A prosthetic knee goes slightly past straight when the wearer loads his toe. A soft stop must catch the head's flat lip before metal meets metal.

- Datum: a point on the centre line of the flat seat in the shell. The floor runs from 17.7 to 30.3 mm ahead of it, bounded in front by an arc of 30.3 mm radius about the datum, and is 40 mm wide.
- Two 3 mm holes, 4.5 deep, 22.5 mm ahead and 14 mm either side.
- On the straight knee the lip is parallel to the seat and 6 mm above it. It turns about an axis 3.9 mm behind the datum and 13.3 mm below the seat.
- First contact at about 3° past straight; the metal rim, 3 mm above the seat, is met at 5°.
- A 10 mm round shoe moves up and down through the middle, its centre 20.5 to 21.9 mm ahead.
- Load: about 1.2 kN, at worst once a step.
- Sweat, -10 to 50 °C; 800 a year.

The stop needs a material that gives by about a millimetre and recovers at every step, so I take TPU of Shore 95 A, injection moulded.

Thickness comes from the geometry. The front edge lies 33.7 mm ahead of the turning axis, and at 3° the lip there has come down to 4.3 mm above the seat. A 4.2 mm bumper is met just then. At 5° the lip is at 3.1 mm, so the edge is squeezed by about a quarter before the rim takes the rest.

In plan it is a segment of 29.8 mm radius and 39 mm width, which leaves 0.5 mm round it for bulging. An 11 mm slot, open to the rear, lets the shoe pass. About 250 mm² remain, and 1.2 kN spread over that is 5 MPa on average. But the lip comes down at a slant: at 5° the front edge is squeezed by 1.07 mm and the centroid of the area by 0.54 mm, so the edge bears about twice the average, 10 MPa.

Two barbed pegs, 3.2 mm in the 3 mm holes and 4 mm long, keep it in place without glue. The sides have 1° of draft.

The part in CadQuery (millimetres):

```python
"""Extension bumper."""

import cadquery as cq

BUMPER_T = 4.2
BUMPER_R = 29.8
BUMPER_X = -19
BUMPER_HALF = 19.5
BUMPER_PEGS = [(-22.5, -14), (-22.5, 14)]
PEG_D = 3
PEG_L = 4
BUMPER_NOTCH = (-22.3, 11)  # round the toe shoe: centre and width
SQUEEZE = 0.2


def turned(profile):
    """A half section (radius, height) revolved about the plane's normal."""
    return cq.Workplane("XZ").polyline(profile).close().revolve(360, (0, 0), (0, 1))


def bumper_outline(play=0, back=BUMPER_X, corner=1.5):
    return (
        cq.Sketch()
        .circle(BUMPER_R + play)
        .push([(back - BUMPER_R, 0)])
        .rect(2 * BUMPER_R, 2 * (BUMPER_HALF + play), mode="i")
        .reset()
        .vertices()
        .fillet(corner)
        .reset()
    )


r = (PEG_D + SQUEEZE) / 2
peg = turned([(0, 0), (r, 0), (r, -2.4), (r + 0.15, -2.6), (r - 0.3, -PEG_L), (0, -PEG_L)])  # barbed

# Shore 95 A; the soft stop from about 3 degrees past straight, with the metal rim behind it at 5 degrees
profile = (
    bumper_outline()
    .push([(BUMPER_NOTCH[0] + 5, 0)])
    .slot(10, BUMPER_NOTCH[1], mode="s")
    .reset()
)
bumper = cq.Workplane("XY").placeSketch(profile).extrude(BUMPER_T, taper=1)
for x, y in BUMPER_PEGS:
    bumper = bumper.union(peg.translate((x, y, 0)))

result = bumper
```
